The chassis is the tub and backbone of a 10 kg tracked pool robot working in chlorinated water and sand; 30,000 are needed a year. From floor and centre (x across, y along travel) it carries, each side, a 16 mm drive bushing at y 0, z 127; rollers of 30.4 mm bore at y ±68, z 117; wheel bushes 18.8 mm high at y ±178, z 41, x 185–197; cover hinges at y ±140, z 83; and the shell, on 8 mm pegs at y ±42, z 163 and screws at y ±113, z 156. A motor box, 280 × 80 mm, stands on z 49 with screws at x ±105, y ±27, above a brush of 21 mm radius at z 20.5, and 244 mm filters stand at y ±89 over floor inlets; lifting brings 250 N, a stalled track 178 N. It also carries an idler gear at y 0, z 65.5 on the right; side plates, which shut the wheel bushes in, on screws at y ±136, z 42 and in the rollers' axes; brush guards on screws at x ±80, y ±137, z 75; and, screwed on from below, the wheel brushes' middle supports at x ±10, y ±119 and the bearings of the brush under the motor box at x ±145, y ±24.

One piece has to hold every axis in line, so I mould it in ABS: a core forms the tub's inside, and two side slides form the posts, bores and rails.

The tub is 310 × 262 mm with a 3 mm bottom, and its underside is 15 mm off the floor. Draft thins the side walls from 3.9 mm at the foot to 2.3 mm at the rim, and the end walls from 3.3 to 2.1 mm. An 80 mm channel, up to z 46, makes room for the brush under the motor box.

The wheels sit far outside the tub. Hollow rails, 78 × 53 mm, reach out to x ±194 on each corner and carry arms with 3 mm webs. An arm is 51 mm high at its root and 33 mm at its end, and its rims run on into the rail's roof and floor, so the track's pull has a straight path. The arms' notches are open at the end, so a complete brush slides in.

The rollers turn on ribbed tubular posts of 30 mm. Raised guides with flared fins lead each filter onto its inlet.

The model, in FreeCAD:

```python
"""Chassis."""

import FreeCAD as App
import Part
from FreeCAD import Vector
from math import acos, cos, degrees, radians, sin, tan

DRAFT = 0.6
WALL = 2.5
PLAY = 0.3
PILOT = {2.9: 2.3, 3.5: 2.7, 4.2: 3.3}  # cored holes for thread-forming screws
CLEAR = {2.9: 3.2, 3.5: 3.9, 4.2: 4.6}
BOSS = {2.9: 6.5, 3.5: 7.5, 4.2: 9}
AXLE_Y, AXLE_Z, PULLEY_Z = 178, 41, 127
ROLLER_Y = 68
ROLLER_Z = 117
ROLLER_X = (158.5, 186.7)
POST_D = 30
MODULE = 3
PULLEY_TEETH = 20
IDLER_TEETH = 21
IDLER_Z = PULLEY_Z - MODULE * (PULLEY_TEETH + IDLER_TEETH) / 2
GEAR_X = 156
BUSH_D, BUSH_X, IDLER_POST_D, IDLER_POST_X = 16, (146.2, 160), 12, 180
BUSH_KEY = (1.5, 156)
AXLE_BUSH_R = 9.4
AXLE_COLLAR_R = 11.2
CENTRE_SCREW = (10, 119)
GUARD_SCREW = (80, 137)
BLOCK_X = (139, 151)
BLOCK_SCREW_Y = 24
TUB_X, TUB_Y, NICHE_X, NICHE_Y, CORNER_Y = 155, 131, 138, 108, 118
FLOOR_Z, LEDGE_Z, TUB_TOP, TUB_WALL = 15, 75, 172, 3
CHANNEL_Y, CHANNEL_Z = 40, 46
RAIL_Y, RAIL_TOP, RAIL_X, ARM_X = (42, 120), 68, 194, (188, 191)
INLET, INLET_SIZE, DRAIN, DRAIN_R = (45, -89), (106, 22), (-62, -85), 20
HOUSING_SCREW, HOUSING_SEAT_X, HOUSING_PEG, PEG_D = (113, 156), 147, (42, 163), 8
GUIDE_TOP, GUIDE_FLARE = 66, (5.5, 10)
PLATE_X = (190, 205)
EAR_X = 197
PLATE_SCREW = (136, 42)
PLATE_SEAT_X = 198.5
TAB_Y, TAB_WIDTH, SPIGOT_X = (36.5, 110.5), 10, 183.5
HOUSING_X = (55.6, 158.2)
HINGE_Y = 140
HINGE_Z = 83
TIP_ROUND = 6.5
HINGE_PIN = 6
HINGE_FLATS = 4
HINGE_X = 123.7
KEYHOLE_WAY = 45
LIP_Z = (91.1, 93.1)
BOX_SCREW = (105, 27)
FILTER_HALF = 122
FILTER_DEPTH = 21
FILTER_Z = (31, 205)
PANEL_DEEP = 7
FILTER_KEY = (1.5, 4.5, 150)
VALVE_FLANGE = 1.5


def slope(length, draft=DRAFT):
    return abs(length) * tan(radians(draft))


def polar(r, angle, centre=(0, 0)):
    return centre[0] + r * cos(radians(angle)), centre[1] + r * sin(radians(angle))


def box(u0, u1, v0, v1, r=0):
    return [(u0, v0, r), (u1, v0, r), (u1, v1, r), (u0, v1, r)]


def centred(u, v, half_u, half_v, r=0):
    return box(u - half_u, u + half_u, v - half_v, v + half_v, r)


def flipped(corners, side=-1):
    return [(side * u, *rest) for u, *rest in corners]


def symmetric(half):
    return [*half, *flipped([c for c in half if c[0]])[::-1]]


def contour(corners, grow=0):
    """Lines and arcs round corners (u, v, radius), set out by grow."""
    points = [Vector(c[0], c[1], 0) for c in corners]
    turn = 1 if sum(a.cross(b).z for a, b in zip(points, points[1:] + points[:1])) > 0 else -1
    bends = []
    for k, corner in enumerate(corners):
        into = (points[k] - points[k - 1]).normalize()
        out = (points[(k + 1) % len(points)] - points[k]).normalize()
        normals = Vector(into.y + out.y, -into.x - out.x, 0) * turn
        point = points[k] + normals * (grow / (1 + into.dot(out)))
        if len(corner) < 3 or not corner[2]:
            bends.append([point])
            continue
        r = max(corner[2] + (grow if into.cross(out).z * turn > 0 else -grow), 0.25)
        half = acos(into.dot(out)) / 2
        inward = (out - into).normalize()
        bends.append([point - into * (r * tan(half)), point + inward * (r * (1 / cos(half) - 1)), point + out * (r * tan(half))])
    runs = [run for a, b in zip(bends, bends[1:] + bends[:1]) for run in (a, [a[-1], b[0]]) if len(run) > 1]
    return [[(p.x, p.y) for p in run] for run in runs]


def sector(r0, r1, first, last, rib):
    """A window between two radii and two spokes of that width."""
    inner, outer = ([polar(r, a) for a in (first + degrees(rib / 2 / r), (first + last) / 2, last - degrees(rib / 2 / r))] for r in (r0, r1))
    return [outer, [outer[2], inner[2]], inner[::-1], [inner[0], outer[0]]]


def point(axis, u, v, w):
    return Vector(*{"x": (w, u, v), "y": (u, w, v), "z": (u, v, w)}[axis])


def edge(run):
    return Part.LineSegment(*run).toShape() if len(run) == 2 else Part.Arc(*run).toShape()


def polygon(points):
    return Part.Face(Part.makePolygon([*points, points[0]]))


def lofted(axis, *levels):
    """A solid along an axis, ruled between outlines: each level is (outline, place on the axis)."""
    rings = [[[point(axis, *p, w) for p in run] for run in outline] for outline, w in levels]
    faces = [Part.Face(Part.Wire([edge(run) for run in ring])) for ring in (rings[0], rings[-1])]
    for lower, upper in zip(rings, rings[1:]):
        for a, b in zip(lower, upper):
            if len(a) == 2 and abs((a[1] - a[0]).cross(b[0] - a[0]).normalize().dot(b[1] - a[0])) < 1e-8:
                faces.append(polygon([*a, *b[::-1]]))
            else:
                faces.append(Part.makeLoft([Part.Wire([edge(a)]), Part.Wire([edge(b)])], False, True).Faces[0])
    return Part.Solid(Part.Shell(faces))


def stepped(axis, corners, *levels):
    """One outline, set out by a size at each level: (grow, place on the axis)."""
    return lofted(axis, *[(contour(corners, grow), w) for grow, w in levels])


def pad(axis, corners, root, tip, draft=DRAFT, grow=0):
    """An extrusion that narrows from root to tip."""
    return stepped(axis, corners, (grow, root), (grow - slope(tip - root, draft), tip))


def slab(axis, corners, root, tip, grow=0):
    return pad(axis, corners, root, tip, 0, grow)


def turned(profile, axis="z", at=(0, 0)):
    """A profile of (radius, place on the axis), revolved."""
    face = polygon([point(axis, at[0] + r, at[1], w) for r, w in profile])
    return face.revolve(point(axis, *at, 0), point(axis, 0, 0, 1), 360)


def peg(axis, at, d, root, tip, draft=DRAFT, chamfer=0):
    """A boss or core pin that narrows from root to tip."""
    r, back = d / 2 - slope(tip - root, draft), chamfer if root > tip else -chamfer
    end = [(r, tip + back), (r - chamfer, tip)] if chamfer else [(r, tip)]
    return turned([(0, root), (d / 2, root), *end, (0, tip)], axis, at)


def hole(axis, at, d, start, end):
    return peg(axis, at, d, start, end, 0)


def ring(inner_r, outer_r, root, tip, axis="z", at=(0, 0), draft=DRAFT):
    s = slope(tip - root, draft)
    return turned([(inner_r, root), (outer_r, root), (outer_r - s, tip), (inner_r + s, tip)], axis, at)


def pilot(axis, at, screw, mouth, floor):
    """The cored hole of a thread-forming screw, with its lead-in."""
    r, way = PILOT[screw] / 2 + 0.05, 1 if floor > mouth else -1
    return turned([(0, mouth), (r + 0.4, mouth), (r, mouth + 0.5 * way), (r - slope(floor - mouth, 0.52), floor), (0, floor)], axis, at)


def around(solid, count, first=0):
    return [solid.rotated(Vector(0, 0, 0), Vector(0, 0, 1), first + 360 * k / count) for k in range(count)]


def pair(*solids):
    """Features and their copies half a turn about z."""
    return [copy for solid in solids for copy in around(solid, 2)]


def handed(*solids, normal=Vector(1, 0, 0)):
    return [copy for solid in solids for copy in (solid, solid.mirror(Vector(0, 0, 0), normal))]


def across_hinge(way, half, start, end):
    """A strip through the hinge's axis, at that angle above the horizontal."""
    return [polar(side, way + 90, polar(along, way, (HINGE_Y, HINGE_Z))) for along, side in ((start, -half), (end, -half), (end, half), (start, half))]


def tub_plan(end_y):
    quarter = [(TUB_X, NICHE_Y - 3), (NICHE_X, NICHE_Y), (NICHE_X, CORNER_Y), (NICHE_X - 10 - TUB_Y + end_y, end_y, 6)]
    return symmetric([*[(x, -y, *r) for x, y, *r in quarter[::-1]], *quarter])


def tub_room(inset):
    floor, depth = FLOOR_Z + inset, TUB_TOP - FLOOR_Z
    room = stepped("z", tub_plan(TUB_Y), (-inset - slope(depth) * 0.5 * inset / TUB_WALL - 0.1, floor), (-inset + slope(depth) * 0.5 * inset / TUB_WALL - 0.1, TUB_TOP + 1))
    return room.cut(channel(inset))


def channel(grow=0):
    return slab("x", symmetric([(CHANNEL_Y + 1, 0), (CHANNEL_Y, CHANNEL_Z, 4)]), -160, 160, grow)


def rail_outline():
    return [(RAIL_Y[0], FLOOR_Z), (RAIL_Y[1] - 0.7, FLOOR_Z), (RAIL_Y[1], AXLE_Z), (RAIL_Y[1] - 0.7, RAIL_TOP), (RAIL_Y[0], RAIL_TOP)]


def rail_pocket():
    return pad("x", box(RAIL_Y[0] + 3.1, RAIL_Y[1] - 3.6, FLOOR_Z + 3.1, RAIL_TOP - 3.1, 2), NICHE_X - 3, PLATE_X[1], -DRAFT)


def axle_notch():
    """Open toward the end: for the axle's bush, and wider for its collar."""
    notch = lambda r: [(AXLE_Y - r, AXLE_Z - r, r - 0.1), (AXLE_Y + 16, AXLE_Z - r), (AXLE_Y + 16, AXLE_Z + r), (AXLE_Y - r, AXLE_Z + r, r - 0.1)]
    return pad("x", notch(AXLE_BUSH_R + 0.05), ARM_X[0] - 1, 200, -DRAFT), pad("x", notch(AXLE_COLLAR_R + 0.8), ARM_X[1], 200, -DRAFT)


def hinge_keyhole():
    return hole("x", (HINGE_Y, HINGE_Z), HINGE_PIN + 0.4, HINGE_X - 5, HINGE_X + 1), slab("x", across_hinge(KEYHOLE_WAY, (HINGE_FLATS + PLAY) / 2, 0, 12), HINGE_X - 5, HINGE_X + 1)


def filter_guide():
    """A channel round one end of a filter, with fins above it that lead the filter in."""
    floor, (wide, high), mid = FLOOR_Z + TUB_WALL, GUIDE_FLARE, -INLET[1]
    x, y, s = FILTER_HALF + PLAY, FILTER_DEPTH + PANEL_DEEP + PLAY, slope(GUIDE_TOP - floor)
    fin = lambda at: [(at + 1, floor), (at + wide + 2.5, floor), (at + wide + 1.6, GUIDE_TOP + high), (at + wide + s, GUIDE_TOP + high), (at + s, GUIDE_TOP), (at + 1, GUIDE_TOP - 2)]
    flanks = [slab("x", [(mid + side * v, z) for v, z in fin(y)], x - 11, x - 5).common(pad("z", centred(x - 8, mid, 1.5, 50), floor, 80)) for side in (-1, 1)]
    ends = [slab("y", fin(x), mid + v - 3, mid + v + 3).common(pad("z", centred(x, mid + v, 20, 1.5), floor, 80)) for v in (-14, 14)]
    return pad("z", box(x - 10.3, x + 2.7, mid - y - 2.7, mid + y + 2.7), floor, GUIDE_TOP).cut(pad("z", centred(0, mid, x, y), floor, GUIDE_TOP + 1, -DRAFT)), *flanks, *ends


def make_chassis():
    ends = lambda *features: handed(*features, normal=Vector(0, 1, 0))
    corners = lambda *features: handed(*ends(*features))
    roof, floor, roller = CHANNEL_Z + TUB_WALL, FLOOR_Z + TUB_WALL, (ROLLER_Y, ROLLER_Z)
    top_edge = symmetric([(140, 0), (140, 126), (86, 157, 12), (58, 157, 5), (50, TUB_TOP, 5)])
    arm = [(RAIL_Y[1] - 2.4, FLOOR_Z + 1), (AXLE_Y + 12, AXLE_Z - 16.5, 3), (AXLE_Y + 12, AXLE_Z + 16.5, 3), (RAIL_Y[1] - 2.4, RAIL_TOP - 1)]
    arm_draft = slab("y", [(ARM_X[0] + 0.4, 10), (ARM_X[0], AXLE_Z), (ARM_X[0] + 0.4, 72), (200, 72), (200, 10)], 100, 200)
    ear = [(TUB_Y - 2, LEDGE_Z - 4), (HINGE_Y + TIP_ROUND, HINGE_Z - TIP_ROUND, 5), (HINGE_Y + TIP_ROUND, HINGE_Z + TIP_ROUND, 6), (TUB_Y - 2, HINGE_Z + TIP_ROUND + 0.3)]
    tab = [(NICHE_Y - 0.5, 135), (CORNER_Y + 0.2, 135), (CORNER_Y, HOUSING_SCREW[1] + 6, 3), (NICHE_Y, HOUSING_SCREW[1] + 6, 3)]
    block_screw = (sum(BLOCK_X) / 2, BLOCK_SCREW_Y)

    # Tub, with the active brush's channel under the motor unit
    chassis = lofted("z", (contour(tub_plan(TUB_Y - 0.65)), FLOOR_Z), (contour(tub_plan(TUB_Y)), LEDGE_Z), (contour(tub_plan(TUB_Y - 1.05)), TUB_TOP + 0.5))
    chassis = chassis.common(slab("x", top_edge, -160, 160))
    chassis = chassis.fuse(corners(pad("x", rail_outline(), NICHE_X - 2.3, RAIL_X).cut(rail_pocket())))
    chassis = chassis.cut([tub_room(TUB_WALL), channel()])

    # Each corner's niche: a shelf that shuts it level with the cover's lip, and the boss for the side housing
    chassis = chassis.fuse(corners(pad("x", box(NICHE_Y - 4, CORNER_Y + 0.2, *LIP_Z), NICHE_X - 1, HOUSING_X[1] - WALL - 0.1, 0.55).cut(tub_room(TUB_WALL / 2))))
    chassis = chassis.fuse(corners(
        slab("x", tab, NICHE_X - TUB_WALL - 1, NICHE_X).cut(tub_room(TUB_WALL)),
        peg("x", HOUSING_SCREW, BOSS[4.2], NICHE_X - 1, HOUSING_SEAT_X),
    ))

    # Axle arms with open notches, their rims in line with the rails' roofs and floors; and the side plates' tabs
    chassis = chassis.fuse(corners(
        pad("x", arm, ARM_X[0], RAIL_X).common(arm_draft).cut(pad("x", arm, ARM_X[1], 200, -DRAFT, -2.2)),
        peg("x", PLATE_SCREW, BOSS[4.2], ARM_X[1] - 1, PLATE_SEAT_X),
    ))
    chassis = chassis.fuse(corners(
        *[pad("x", box(y - TAB_WIDTH / 2, y + TAB_WIDTH / 2, FLOOR_Z, FLOOR_Z + 2), RAIL_X - 6, EAR_X + 0.5) for y in TAB_Y],
        pad("x", box(TAB_Y[0] - 6, RAIL_Y[0] + 2, FLOOR_Z + 0.1, FLOOR_Z + 2.9), RAIL_X - 20, RAIL_X - 1),
    ))
    chassis = chassis.cut(corners(*axle_notch(), pilot("x", PLATE_SCREW, 4.2, PLATE_SEAT_X, 187)))

    # Roller posts, bushing seats and idler posts
    chassis = chassis.fuse(corners(
        ring(POST_D / 2 - 2.8, POST_D / 2, TUB_X, PLATE_X[0] - WALL, "x", roller),
        ring(POST_D / 2 - 1, POST_D / 2 + 2, TUB_X, ROLLER_X[0] - PLAY, "x", roller),
        peg("x", roller, BOSS[4.2] + 0.4, TUB_X, SPIGOT_X),
    ))
    ribs = [pad("x", centred(*roller, *half), TUB_X, PLATE_X[0] - WALL - 0.2) for half in ((POST_D / 2 - 1.8, 1), (1, POST_D / 2 - 1.8))]
    chassis = chassis.fuse(corners(*[rib.cut(peg("x", roller, 13.4, SPIGOT_X, PLATE_X[0], -DRAFT)) for rib in ribs]))  # these centre the side plate's spigots
    chassis = chassis.fuse(handed(
        peg("x", (0, PULLEY_Z), BUSH_D + 6, TUB_X, BUSH_X[1]),
        peg("x", (0, IDLER_Z), IDLER_POST_D, TUB_X, IDLER_POST_X, chamfer=0.5),
        ring(IDLER_POST_D / 2 + 1.4, IDLER_POST_D / 2 + 3.2, TUB_X, GEAR_X + 1.7, "x", (0, IDLER_Z)),
    ))
    chassis = chassis.cut(corners(
        pilot("x", roller, 4.2, SPIGOT_X, TUB_X + 0.5),
        pilot("x", HOUSING_SCREW, 4.2, HOUSING_SEAT_X, NICHE_X - TUB_WALL),
    ))
    chassis = chassis.cut(handed(
        pilot("x", (0, IDLER_Z), 4.2, IDLER_POST_X, TUB_X + 0.5),
        turned([(0, 150), (BUSH_D / 2, 150), (BUSH_D / 2, BUSH_X[1] - 0.5), (BUSH_D / 2 + 0.5, BUSH_X[1]), (0, BUSH_X[1])], "x", (0, PULLEY_Z)),
    ))
    chassis = chassis.cut([
        *handed(pad("x", centred(0, PULLEY_Z + BUSH_D / 2 + 2, BUSH_KEY[0] + 0.15, 3), BUSH_KEY[1] - 0.5, BUSH_X[1], -DRAFT)),
        *corners(hole("x", HOUSING_PEG, PEG_D + PLAY, 150, TUB_X)),
    ])

    # Hinge ears and bosses for the brush guards
    chassis = chassis.fuse(corners(
        slab("x", ear, HINGE_X - 3.2, HINGE_X),
        peg("z", GUARD_SCREW, BOSS[3.5], LEDGE_Z, LEDGE_Z - 13.5),
        pad("z", box(GUARD_SCREW[0] - 1, GUARD_SCREW[0] + 1, TUB_Y - 1, GUARD_SCREW[1]), LEDGE_Z, LEDGE_Z - 10),
    ))
    chassis = chassis.cut(corners(*hinge_keyhole(), pilot("z", GUARD_SCREW, 3.5, LEDGE_Z, LEDGE_Z - 11.5)))

    # Floor: inlets, filter guides, drains, and the seats of what is screwed on from below
    chassis = chassis.fuse(pair(pad("z", centred(*INLET, INLET_SIZE[0] / 2 + 3, INLET_SIZE[1] / 2 + 3, 6), floor, FILTER_Z[0] - VALVE_FLANGE)))
    chassis = chassis.fuse(corners(*filter_guide()))
    chassis = chassis.cut(pair(pad("z", centred(FILTER_HALF + 4, INLET[1], 3.9, FILTER_KEY[0] + 1), FILTER_Z[0], GUIDE_TOP + 1, -DRAFT)))  # only this end takes the filter's key
    chassis = chassis.fuse(corners(pad("z", centred(FILTER_HALF - 4, -INLET[1], 5, 1.1), floor, FILTER_Z[0])))
    chassis = chassis.fuse(corners(
        peg("z", CENTRE_SCREW, BOSS[3.5], floor, floor + 10),
        peg("z", block_screw, BOSS[3.5], roof, roof + 9),
        ring(BOSS[4.2] / 2 + 0.2, BOSS[4.2] / 2 + 2.2, roof, roof + 3, at=BOX_SCREW),
    ))
    drain = lofted("z", *[(sector(6, DRAIN_R, 0, 90, 3), z) for z in (FLOOR_Z, floor)])
    chassis = chassis.cut(pair(
        pad("z", centred(*INLET, INLET_SIZE[0] / 2, INLET_SIZE[1] / 2, 3), FLOOR_Z, 35, -DRAFT),
        hole("z", DRAIN, 4.2, FLOOR_Z, floor),
        *[d.translated(Vector(*DRAIN, 0)) for d in around(drain, 4, 45)],
    ))
    chassis = chassis.cut(corners(
        pilot("z", CENTRE_SCREW, 3.5, FLOOR_Z, FLOOR_Z + 11.5),
        pilot("z", block_screw, 3.5, CHANNEL_Z, CHANNEL_Z + 10.5),
        hole("z", BOX_SCREW, CLEAR[4.2], CHANNEL_Z, roof),
    ))
    return chassis


result = make_chassis()
Part.show(result)
```
